Design the piece that insulates a wound stator tooth at the end of its iron stack. Both ends of twelve teeth need one: 1.2 million a year.

Take the stack's end face as zero height and the shaft's axis as zero radius. The tooth is 4.2 mm wide from radius 14.45 to a flat yoke face at 24.2, and its segment spans 30 degrees. A 1.6 mm hole in the iron lies on the centre line at 25.85. Slot films, 0.19 mm thick, stand 2 mm out of the stack along the flanks and the yoke face, and must overlap your part. The coil is 0.68 mm wire, five layers deep at the yoke and one at the tip; it must not slip off either way. A circuit board rests at height 6.4. The rotor passes at radius 13.1, and the frame's inside is at 27. The winding reaches 130 °C at 200 V.

The wire has to turn round the tooth's end without touching iron, so the part is a saddle as wide as the tooth, 4.2 mm, and 2.5 mm high. Its flanks continue those of the iron. The films can therefore lap it by their full 2 mm, and the rounded top edges begin just above them.

Two walls guide the coil. Five layers reach 2.5 + 5 x 0.68 = 5.9 mm at the yoke, so the outer wall is 6.4 mm high and also carries the board. At the tip one layer reaches 3.2 mm, and 4 mm is enough. The inner wall starts at radius 13.55, clear of the rotor.

A 1.64 mm peg, 2 mm long, presses into the hole and holds the part until the wire does. I mould it in flame-retardant PBT-GF30, parted on the face that lies on the stack, with slight draft on the walls.

CAD program (build123d, mm):

```python
"""Insulator. It carries on the tooth's flanks and the yoke's face, so that the liners lap it."""

import math
from build123d import *

TOOTH_W = 4.2
NECK_Y = 14.45
YOKE_Y = 24.2
PEG_Y, PEG_D, PEG_L = 25.85, 1.6, 2
LINER_T = 0.19
LINER_LAP = 2
SADDLE_R = 0.5
SADDLE_H = LINER_LAP + SADDLE_R
OUTER_GUIDE, INNER_GUIDE, FOOT_Y = (12.4, 1, 6.4), (TOOTH_W, 0.9, 4), 26.9  # width, thickness and height of the coil guides


def outline(corners, plane=Plane.XY):
    """A face from its corners (x, y), or (x, y, radius) where they are rounded."""
    points = [Vector(c[0], c[1]) for c in corners]
    runs = [rounded_corner(points[k - 1], points[k], points[(k + 1) % len(points)], c[2]) if len(c) == 3 else [points[k]] for k, c in enumerate(corners)]
    with BuildSketch(plane) as face:
        with BuildLine():
            for run, following in zip(runs, runs[1:] + runs[:1]):
                if len(run) == 3:
                    ThreePointArc(*run)
                if (following[0] - run[-1]).length > 1e-6:
                    Line(run[-1], following[0])
        make_face()
    return face.sketch


def rounded_corner(before, corner, after, radius):
    """Start, middle and end of the arc that rounds a corner."""
    back, ahead = (before - corner).normalized(), (after - corner).normalized()
    half = math.acos(back.dot(ahead)) / 2
    reach, rise = radius / math.tan(half), radius / math.sin(half) - radius
    return [corner + back * reach, corner + (back + ahead).normalized() * rise, corner + ahead * reach]


def mirrored(corners):
    """Corners of the +x side, followed by those of the -x side."""
    return [*corners, *[(-c[0], *c[1:]) for c in reversed(corners)]]


half, (outer_w, outer_t, _), (_, inner_t, _) = TOOTH_W / 2, OUTER_GUIDE, INNER_GUIDE
with BuildPart() as insulator:
    saddle = outline(mirrored([(half, 0), (half, SADDLE_H, SADDLE_R - LINER_T)]), Plane.XZ.offset(inner_t / 2 - NECK_Y))
    extrude(saddle, amount=YOKE_Y - NECK_Y + inner_t, dir=(0, 1, 0))  # saddle under the end turns
    for y, (width, thickness, height) in ((YOKE_Y + outer_t / 2, OUTER_GUIDE), (NECK_Y - inner_t / 2, INNER_GUIDE)):  # coil guides
        with BuildSketch(), Locations((0, y)):
            RectangleRounded(width, thickness, 0.3)
        extrude(amount=height, taper=0.6)
    extrude(outline(mirrored([(outer_w / 2 - 0.6, YOKE_Y + outer_t / 2), (outer_w / 2 - 0.6, PEG_Y), (PEG_D, FOOT_Y, 2)])), amount=outer_t, dir=(0, 0, 1), taper=1)  # foot on the yoke
    with BuildSketch(), Locations((0, PEG_Y)):
        Circle(PEG_D / 2 + 0.02)
    extrude(amount=-PEG_L)
    chamfer(insulator.edges().sort_by(Axis.Z)[0], 0.3)

result = insulator.part
```
